Design the support that holds an optical encoder's board square and central behind a motor. Datum: its seat, on a shim in the motor's rear bracket; distances run rearward, and angles anticlockwise from the right, seen from the shaft end.

The bracket has a 42 mm bore, which ends at 2.8, and two M2 threads at radius 18.3, at 0° and 180°. A 12 mm hub turns in the middle.

The board's face lies at 10.7. At radius 18.3 it has screw holes for M2 at 90°, 210° and 330°, and holes for 2 mm dowels at 30° and 150°.

A dust ring, 31.4 mm across and 8 tall, stands on your piece, 0.2 short of the board. At 270° it has a key, 5.7 wide and 1 high, and at radius 12 an LED with a 3.8 mm collar, whose legs run out to radius 19; collar and legs reach up to 1.9 below the ring's foot.

Loads are slight; the temperature reaches 100 °C. The board's frame ground passes through this piece. Volume: 50,000 a year.

Position is everything here and load almost nothing. A380 is die-cast, which gives plate and posts in one piece, conducts the frame ground and grows with the aluminium bracket.

The plate is 2.5 mm thick, which with the 8 mm ring and its 0.2 mm gap brings the board to 10.7 mm. Its rim is turned to 41.96 mm for the bracket's bore, in the same clamping as the seat. A 14 mm hole leaves 1 mm round the hub.

Five posts, 4.8 mm at the root, stand just outside the dust ring and are milled to one height. Three are tapped and two reamed for dowels, so the screws only clamp and the dowels locate. The dowels are 31.7 mm apart, which keeps the board's angle true.

A 6 mm slot through the plate, open at the rim, takes the ring's key and gives the LED's legs a way out. Posts have 2° of draft.

CAD program (CadQuery, mm):

```python
"""Encoder base. z = 0 is the motor's mounting face and rearward is negative, so the seat lies at z = -77.7."""

import math
import cadquery as cq

LEAD_IN = 0.4
STOCK = 0.5                         # machining stock on the die castings
DIE_DRAFT, CORE_DRAFT = 2, 4
DOWEL_D = 2
DOWEL_CORE = 1.8
DECK_Z = -77.4
DECK_D = 42
BASE_T, BASE_HOLE, BASE_SLOT = 2.5, 14, 6
SHIM_T = 0.3
BASE_Z = DECK_Z - SHIM_T
BASE_TOP = BASE_Z - BASE_T
POST_R, POST_D, POST_ANGLES, BASE_SCREW_ANGLES = 18.3, 4.8, (90, 210, 330), (0, 180)
SMALL_D, SMALL_CLEAR, POST_THREAD, POST_DRILL = 2, 2.2, 5, 6.5 # M2
DOWEL_ANGLES = (30, 150)
DISC_T = 1
DISC_Z = -85.5
TRACK_R = 12
LED_D = 3
OPTICAL_GAP, SENSOR = 0.6, (6, 4, 1.3)                         # from code disc to sensor; the sensor's length, width and height
BOARD_Z = DISC_Z - DISC_T - OPTICAL_GAP - SENSOR[2]


def polar(radius, angle):
    return radius * math.cos(math.radians(angle)), radius * math.sin(math.radians(angle))


def turned(points):
    """A half section (r, z), revolved about the z axis."""
    return cq.Workplane("XZ").polyline(points).close().revolve(360, (0, 0), (0, 1))


def level(z):
    return cq.Workplane("XY", origin=(0, 0, z))


def lean(height, angle):
    return abs(height) * math.tan(math.radians(angle))


def placed(solid, points, z):
    """Copies of a solid at points (x, y) on the level z."""
    return level(z).pushPoints(points).eachpoint(lambda loc: solid.moved(loc), True)


def drilled(d, depth, thread, thread_depth):
    """The solid of a blind hole that runs up from z = 0, tapped or reamed near its mouth."""
    return turned([(0, 0), (thread / 2, 0), (thread / 2, thread_depth), (d / 2, thread_depth),
                   (d / 2, depth), (0, depth + lean(d / 2, 20))]).val()


POSTS = [polar(POST_R, a) for a in POST_ANGLES]
DOWELS = [polar(POST_R, a) for a in DOWEL_ANGLES]
BASE_SCREWS = [polar(POST_R, a) for a in BASE_SCREW_ANGLES]
BASE_D = DECK_D - 0.04


def base_casting():
    plate = turned([(BASE_HOLE / 2, BASE_Z + STOCK), (BASE_D / 2 + STOCK, BASE_Z + STOCK), (BASE_D / 2 + STOCK - 0.15, BASE_TOP),
                    (BASE_HOLE / 2 + 0.25, BASE_TOP)])
    height = BASE_TOP - BOARD_Z + STOCK
    post = cq.Solid.makeCone(POST_D / 2, POST_D / 2 - lean(height, DIE_DRAFT), height, dir=cq.Vector(0, 0, -1))
    # way for the LED's legs
    outline = cq.Sketch().rect(BASE_SLOT, 2 * (BASE_D / 2 - TRACK_R + LED_D)).vertices().fillet(2)
    slot = (
        cq.Workplane("XY", origin=(0, -BASE_D / 2, BASE_TOP))
        .placeSketch(outline)
        .extrude(BASE_T + STOCK, taper=CORE_DRAFT)
    )
    return plate.union(placed(post, POSTS + DOWELS, BASE_TOP)).cut(slot)


machined = level(BOARD_Z).circle(BASE_D / 2).extrude(BASE_Z - BOARD_Z).faces(">Z").edges().chamfer(LEAD_IN)

base = (
    base_casting()
    .intersect(machined)
    .cut(placed(drilled(SMALL_D - 0.4, POST_DRILL, SMALL_D, POST_THREAD), POSTS, BOARD_Z))
    .cut(placed(drilled(DOWEL_CORE, POST_DRILL, DOWEL_D, POST_THREAD), DOWELS, BOARD_Z))
    .copyWorkplane(level(BASE_Z))
    .pushPoints(BASE_SCREWS)
    .hole(SMALL_CLEAR)
)

result = base
```
